- Carries the operator's controls behind the front wall of a low robot.
- Datum: centre plane and floor.
- Wall opening: x ±143, z 43 to 144. From its top a tongue of wall hangs down, ±77 wide at the top and ±63 at z 89. A window in the tongue, 90 x 33 at z 140, shows a scanner's status face.
- The scanner stands 13.5 mm behind the panel, x ±53, from z 113 up.
- M3 studs on the wall's inside at x ±152, z 60 and 136, with welded feet 4.5 mm across. Frame screws M4 at x ±102, z 36, 1 mm out either way. The base plate's top is at z 30.
- To fit: four push buttons, a stop button and a rotary switch, all for 22 mm holes, up to 42 mm deep with 28 mm ring nuts; an oval socket with a 26 x 12 body; a port block 63 x 21 with six M2.5 screws, their heads 5 mm across.
- Pressed by hand all day. 300 a year.

Deep switch bodies and the scanner compete for the same room, so the controls go to both sides of it. Two push buttons stand on each side at z 128, x 96 and 129. The 33 mm between them leaves 5 mm between their ring nuts. The stop button and the rotary switch sit below at x ±112, far apart so that they aren't confused. The shallow socket and the ports go in the middle, under the scanner. The ports' centre is at z 70.5: the heads of their upper screws, at z 85.5, reach z 88 and stay 1 mm below the tongue. With the centre 1 mm higher they would reach z 89, where the tongue ends, and leave no gap for the coating or for the 0.5 mm that the panel can shift on its studs.

The plate is 2 mm DC01, laser-cut flat, and stiff enough for a thumb among six 22.3 mm holes. It laps behind the opening by 17 mm at the sides, which is where the studs are. A notch 112 mm wide, from z 105 up, keeps the scanner's window free, and its edges stay hidden behind the tongue.

The stud holes are 5.5 mm, to pass the studs' wide feet. The frame screws get slots, 2 mm longer than wide, for the frame's error. The lower edge ends 1 mm above the base.

The model, in CadQuery:

```python
"""Control panel. It lies face up, its front at z = 0; x runs from the centre plane, and y is the height above the floor."""

import cadquery as cq

SIDES = (1, -1)  # right, then left
CLEAR = {2.5: 2.9, 3: 3.4, 4: 4.5, 5: 5.5, 6: 6.6, 8: 9, 10: 11, 12: 13.5}  # ISO 273 clearance holes
SLOT_PLAY = 2
END_SCREW_X = 102
FRONT_SCREW_Z = 36
TONGUE_TIP = 63
TONGUE_Z = 89
PANEL_T = 2
PANEL_LAP = (160, 31, 150)  # the plate behind the shell: half width, lower and upper edge
PANEL_STUDS, STUD_HOLE = [(s * 152, z) for s in SIDES for z in (60, 136)], 5.5
BUTTON_X, BUTTON_Z, SWITCH_X, SWITCH_Z, BUTTON_HOLE = (-129, -96, 96, 129), 128, 112, 82, 22.3  # IEC 60947-5-1 D22 holes
OVAL_AT = (-42, 68)
OVAL_BODY = (26, 12)
PORTS, PORTS_AT = (63, 21), (38.5, 70.5)  # the upper screws' heads end 1 below the wall's tongue
PORT_SCREWS = [(-33.5, 15), (-12.5, 15), (12.5, 15), (-12.5, -15), (12.5, -15), (33.5, -15)]


def both_sides(half):
    """Corners of a shape that is symmetric in x, from those of its right half."""
    return [*half, *[(-x, y) for x, y in reversed(half)]]


def shifted(spots, by):
    return [(x + by[0], y + by[1]) for x, y in spots]


half, low, high = PANEL_LAP
ports = cq.Sketch().rect(PORTS[0] + 0.6, PORTS[1] + 0.6).vertices().fillet(0.5)

result = (
    cq.Workplane("XY")
    .polyline(both_sides([(half, low), (half, high), (TONGUE_TIP - 7, high), (TONGUE_TIP - 7, TONGUE_Z + 16)]))
    .close()
    .extrude(-PANEL_T)
    .edges("|Z exc (<Y or >Y)")
    .fillet(5)
    .edges("|Z and (<Y or >Y)")
    .fillet(3)
    .pushPoints([*[(x, BUTTON_Z) for x in BUTTON_X], *[(s * SWITCH_X, SWITCH_Z) for s in SIDES]])
    .hole(BUTTON_HOLE)
    .pushPoints(PANEL_STUDS)
    .hole(STUD_HOLE)
    .pushPoints(shifted(PORT_SCREWS, PORTS_AT))
    .hole(CLEAR[2.5])
    .pushPoints([(s * END_SCREW_X, FRONT_SCREW_Z) for s in SIDES])
    .slot2D(CLEAR[4] + SLOT_PLAY, CLEAR[4])
    .cutBlind(-PANEL_T)
    .pushPoints([OVAL_AT])
    .slot2D(OVAL_BODY[0] + 0.2, OVAL_BODY[1] + 0.2)
    .cutBlind(-PANEL_T)
    .pushPoints([PORTS_AT])
    .placeSketch(ports)
    .cutBlind(-PANEL_T)
)
```
